Design the piece that hangs a swinging two-wheel bogie from a rover's leg. Datum: the M8 pivot rod's axis, in the bogie's mid-plane, with the leg rising square to it.

- Leg: 40 mm pipe, ending 46 mm above the rod, with a slot 4 mm wide and 5 mm deep in each wall on the rod's line.
- Bogie lug: 24 mm radius about the rod, 20 mm wide over its thrust flanges.
- Rod: in an 11.86 mm steel sleeve, 44 mm long, clamped between washers of 23 mm diameter.
- Rest of the bogie: begins 46 mm from the rod. To let it swing, stay within 33 mm either side of the leg's axis.

The bogie carries up to 75 N. At the end of its swing 26 N m drives its shoulder against your part, 46 mm from the rod. Outdoors, 40 a year.

One print can join a pipe socket to a clevis, and forty a year suit a printer. I choose PETG and a plain round body of 54 mm, well inside the 33 mm limit each side.

The socket is 40.5 mm wide for pipe and epoxy and 30 mm deep, with a wall of 6.75 mm. Two keys on its floor enter the pipe's slots and set the angle. The part prints standing on the socket's mouth, so the socket's end is a cone and the keys slope; neither then needs support.

The slot is 20.6 mm wide, which leaves the lug 0.6 mm of side play, and its roof clears the lug by 8 mm. Flat seats for the washers lie 44 mm apart, level with the sleeve's ends, so the nuts clamp the sleeve and don't pinch the cheeks. Each cheek is 11.7 mm thick there and ends in a half round of 25 mm.

At the end of the swing the shoulder pushes square to the body's side, 27 mm off the leg's axis, so its lever about the rod is √(46² − 27²) = 37.2 mm. The edge takes 26 / 0.0372 = 699 N and may dent.

CAD program (build123d, mm):

```python
"""Fork. The rod runs along x, the short leg up z."""

from build123d import *

PIPE_D = 40
SOCKET_D = 40.5
KEY_W = 3.8
KEY_L = 4.5
KEY_R = 17
LEAD_IN = 0.8
FORK_D, FORK_TOP, FORK_FLOOR, FORK_ROOF, FORK_SLOT = 54, 76, 46, 32, 20.6
FORK_SEAT_D, FORK_SEAT_X, FORK_TIP_R = 24, 22, 25
FORK_CONE = 11  # under the pipe's end
SLEEVE_D = 12
HANGING = (Align.CENTER, Align.CENTER, Align.MAX)


def socket_keys():
    """Two keys on the floor of a socket that opens toward +z; they slope, so that an upright socket prints unsupported."""
    wall = SOCKET_D / 2
    with BuildPart() as part:
        with BuildSketch(Plane.XZ):
            Polygon((KEY_R, -KEY_L), (wall + 1, -KEY_L), (wall + 1, KEY_L), (wall, KEY_L), (KEY_R, 0), align=None)
            mirror(about=Plane.YZ)
        extrude(amount=KEY_W / 2, both=True)
    return part.part


r, socket = FORK_D / 2, SOCKET_D / 2
with BuildPart() as part:
    with BuildSketch(Plane.XZ):  # a round body with the pipe's socket, whose roof is a cone that prints unsupported
        Polygon((0, -r - 1), (r, -r - 1), (r, FORK_TOP - 1.5), (r - 1.5, FORK_TOP), (socket + LEAD_IN, FORK_TOP), (socket, FORK_TOP - LEAD_IN),
                (socket, FORK_FLOOR + socket - PIPE_D / 2), (PIPE_D / 2 - FORK_CONE, FORK_FLOOR - FORK_CONE), (0, FORK_FLOOR - FORK_CONE), align=None)
    revolve(axis=Axis.Z)
    with Locations((0, 0, FORK_FLOOR)):
        add(socket_keys())
    with BuildSketch(Plane.YZ):  # the cheeks end in a half round about the rod
        Rectangle(2 * FORK_D, FORK_D, align=(Align.CENTER, Align.MAX))
        Circle(FORK_TIP_R, mode=Mode.SUBTRACT)
    extrude(amount=FORK_D, both=True, mode=Mode.SUBTRACT)
    with Locations((0, 0, FORK_ROOF)):
        Box(FORK_SLOT, 2 * FORK_D, 2 * FORK_D, align=HANGING, mode=Mode.SUBTRACT)
    with BuildSketch(Plane.YZ.offset(FORK_SEAT_X), Plane.ZY.offset(FORK_SEAT_X)):  # seats for the washers
        Circle(FORK_SEAT_D / 2)
    extrude(amount=r, mode=Mode.SUBTRACT)
    Cylinder(SLEEVE_D / 2, FORK_D, rotation=(0, 90, 0), mode=Mode.SUBTRACT)

result = part.part
```
